The sump of a drone's spray tank has a mesh strainer that users must clean often. Design the plug that closes its port.

Datum: the port's end face, which on the drone looks backward and 45 degrees down. The port has a 32 mm bore and an M40 x 2 outside thread. The strainer, 30.2 mm across, ends 11.3 mm inside the face and has to be kept from sliding out. An existing union nut holds the plug down; its lip is 4 mm thick with a 32.6 mm opening. A 28.7 x 2 mm O-ring seals in the bore.

The pressure is only 0.1 bar, about 8 N on the plug, but the liquids are crop chemicals. Once the nut is off, wet gloved fingers must be able to pull the plug out against the seal's friction. 400 a year.

Gloved fingers need something to hook under, so the plug ends in a knob: 26 mm across on a 14 mm neck. It passes through the nut's 32.6 mm opening, and the nut lifts off over it. With the nut away there are 11 mm under the knob.

All of it is round, so the plug is turned from acetal bar in one piece. 400 a year don't justify a mould, and acetal cuts cleanly to a sealing finish.

The spigot is 31.85 mm across in the 32 mm bore. Its groove leaves 1.65 mm for the 2 mm ring, a squeeze of about 17 per cent. The spigot is 11 mm long, so it ends 0.3 mm short of the strainer and keeps it in without crushing it. A chamfer leads it in.

A collar 37 mm across and 3 mm thick rests on the port's face. It is wider than the nut's opening, so the nut clamps it there.

CAD program (CadQuery, mm):

```python
"""Strainer plug."""

import cadquery as cq

PORT_BORE = 32
CLIP_RING = (30.3, 37, 1.5)
SPIGOT_D = PORT_BORE - 0.15
SPIGOT_IN = 11
RING_GROOVE = (28.7, 2.7, 4)
SPIGOT_PROFILE = [
    (SPIGOT_D / 2 - 0.8, -SPIGOT_IN),
    (SPIGOT_D / 2, 1.5 - SPIGOT_IN),
    (SPIGOT_D / 2, -RING_GROOVE[2] - RING_GROOVE[1]),
    (RING_GROOVE[0] / 2, -RING_GROOVE[2] - RING_GROOVE[1]),
    (RING_GROOVE[0] / 2, -RING_GROOVE[2]),
    (SPIGOT_D / 2, -RING_GROOVE[2]),
    (SPIGOT_D / 2, 0),
]
PLUG_COLLAR, PLUG_NECK, PLUG_KNOB = 2 * CLIP_RING[2], (14, 14), (26, 18)  # diameters and tops; two fingers hook under the knob, which stands through the nut

(neck, under), (knob, top) = PLUG_NECK, PLUG_KNOB
plug = (
    cq.Workplane("XZ")
    .polyline([
        (0, -SPIGOT_IN),
        *SPIGOT_PROFILE,
        (CLIP_RING[1] / 2, 0),
        (CLIP_RING[1] / 2, PLUG_COLLAR),
        (neck / 2, PLUG_COLLAR),
        (neck / 2, under),
        (knob / 2, under),
        (knob / 2, top),
        (0, top),
    ])
    .close()
    .revolve(360, (0, 0, 0), (0, 1, 0))
)

result = plug
```
